Just before a concrete wall, a guardrail needs a taller and stiffer rail on closely spaced posts. This is that rail. The datum is its upstream splice centre, in the lower valley; x runs with the traffic, z up.

- Mates at x = 0 with a panel on its traffic side, and at x = 4,000 mm with a connector behind it. Laps reach 159 mm either side.
- Both are formed to nest on a rail of the AASHTO M180 three-wave section: 506 × 83 mm, crests at z = −97, 97 and 291, flanks at 55°, mean radius 24 mm.
- Twelve M16 bolts per splice, at x ±108 mm from its centre and 41.5 mm above and below each crest; oval shoulders 24 × 16.5 mm.
- Post bolts with that shoulder at z = 194, x = 0, 1,000, 2,000 and 3,500. Posts at 2,500 and 3,000 only touch.
- Carries 160 kN along the road and spreads a vehicle's push over the posts.
- Four people lift it: 100 kg at most.
- Outdoors in road salt for 15 years; 2,000 a year.

Sideways stiffness asks for thick metal, and the lifting limit caps it. In 3.5 mm S355 the rail weighs 737 × 3.5 × 4,318 mm × 7.85 g/cm³, less its slots: 87 kg, or 91 kg with zinc. At 4 mm it would reach 103 kg.

Tension is the easier case. Six slots in a column leave (737 − 6 × 23) × 3.5 = 2,097 mm², so 160 kN gives 76 MPa.

The profile is the same from end to end, so it is roll-formed from coil that is already punched, then sheared and hot-dip galvanised. The splice slots, 29 × 23 mm, lie on straight flanks, where rolling distorts them least, and stop the shoulders turning. Post slots are 64 × 19 mm and forgive 20 mm of error along the road. They are punched in both valleys at the four bolted posts and also at x = 3,000 and 4,000; only four are used here.

The part in CadQuery (millimetres):

```python
"""Thrie-beam."""

from math import cos, radians, sin
import cadquery as cq

PITCH, DEPTH, SLOPE, WAVE_R = 194, 80, 55, 24
EDGE, LIP, LIP_SLOPE, LIP_R = 58, 12, 80, 14  # the outermost flanks and their lips
THRIE_T = 3.5
THRIE_SPAN = 4000
LAP, COLUMNS, DOWN_FLANK = 318, 216, 38
SPLICE_SLOT, POST_SLOT = (29, 23), (64, 19)
THRIE_POSTS = [3500, 3000, 2500, 2000, 1000, 0]  # posts 1 to 6, from the panel's splice
THRIE_CRESTS = [-PITCH / 2, PITCH / 2, 1.5 * PITCH]
THRIE_SLOTS = [x for n, x in enumerate(THRIE_POSTS, 1) if n != 3] + [THRIE_SPAN]  # in both valleys; none at post 3


def across(x):
    """The plane of a rail's section: up, and toward the traffic."""
    return cq.Plane(origin=(x, 0, 0), xDir=(0, 0, 1), normal=(1, 0, 0))


def bend(radius, angle):
    """A section is a path of (length, turn); a straight has no turn."""
    return radius * radians(abs(angle)), angle


def flank(height, slope, radius):
    """Length of a wave's straight flank, and half the width of its foot."""
    a = radians(slope)
    length = (height - 2 * radius * (1 - cos(a))) / sin(a)
    return length, 2 * radius * sin(a) + length * cos(a)


FLANK, FOOT = flank(DEPTH, SLOPE, WAVE_R)
VALLEY = PITCH - 2 * FOOT


def rail_path():
    """Start, heading and path of a rail from its lower lip."""
    a, b = radians(SLOPE), radians(LIP_SLOPE)
    start = (-PITCH / 2 - WAVE_R * sin(a) - EDGE * cos(a) - LIP_R * (sin(b) - sin(a)) - LIP * cos(b),
             DEPTH - WAVE_R * (1 - cos(a)) - EDGE * sin(a) - LIP_R * (cos(a) - cos(b)) - LIP * sin(b))
    outer = [(LIP, 0), bend(LIP_R, SLOPE - LIP_SLOPE), (EDGE, 0), bend(WAVE_R, -2 * SLOPE), (FLANK, 0), bend(WAVE_R, SLOPE)]
    side = [(VALLEY, 0), bend(WAVE_R, SLOPE), (FLANK, 0)]
    middle = side + [bend(WAVE_R, -2 * SLOPE)] + side[::-1]
    return start, LIP_SLOPE, outer + middle + outer[::-1]


def surface_line(start, heading, path, left):
    """The line that runs beside a path, so far to its left: its start, then the middle and end of each stretch."""
    (x, y), a = start, radians(heading)
    points = [(x - left * sin(a), y + left * cos(a))]
    for length, turn in path:
        half = radians(turn) / 2
        chord = length / 2 * (sin(half / 2) / (half / 2) if turn else 1)
        for _ in range(2):
            x += chord * cos(a + half / 2)
            y += chord * sin(a + half / 2)
            a += half
            points.append((x - left * sin(a), y + left * cos(a)))
    return points


def draw(section, points, path):
    """Draw a surface line on from its first point."""
    for (_, turn), middle, end in zip(path, points[1::2], points[2::2]):
        section = section.threePointArc(middle, end) if turn else section.lineTo(*end)
    return section


def strip(plane, start, heading, path):
    """The section of a sheet whose two faces run beside a path."""
    back = surface_line(start, heading, path, -THRIE_T / 2)
    front = surface_line(start, heading, path, THRIE_T / 2)[::-1]
    section = draw(cq.Workplane(plane).moveTo(*back[0]), back, path)
    return draw(section.lineTo(*front[0]), front, path[::-1]).close()


def splice(x, crests):
    """A plane on the middle surface at each bolt of a splice, looking toward the traffic: upper and lower flank in turn."""
    a = radians(SLOPE)
    y, z = WAVE_R * (1 - cos(a)) + DOWN_FLANK * sin(a) - DEPTH, WAVE_R * sin(a) + DOWN_FLANK * cos(a)
    return [cq.Plane(origin=(x + column * COLUMNS / 2, y, crest + up * z), xDir=(1, 0, 0), normal=(0, -cos(a), up * sin(a)))
            for column in (-1, 1) for crest in crests for up in (1, -1)]


rail = strip(across(-LAP / 2), *rail_path()).extrude(THRIE_SPAN + LAP)

# Splice bolts
for plane in splice(0, THRIE_CRESTS) + splice(THRIE_SPAN, THRIE_CRESTS):
    rail = rail.cut(cq.Workplane(plane).slot2D(*SPLICE_SLOT).extrude(10, both=True))

# Post slots
rail = rail.cut(
    cq.Workplane("XZ")
    .pushPoints([(x, z) for x in THRIE_SLOTS for z in (0, PITCH)])
    .slot2D(*POST_SLOT)
    .extrude(10, both=True)
)

result = rail
```
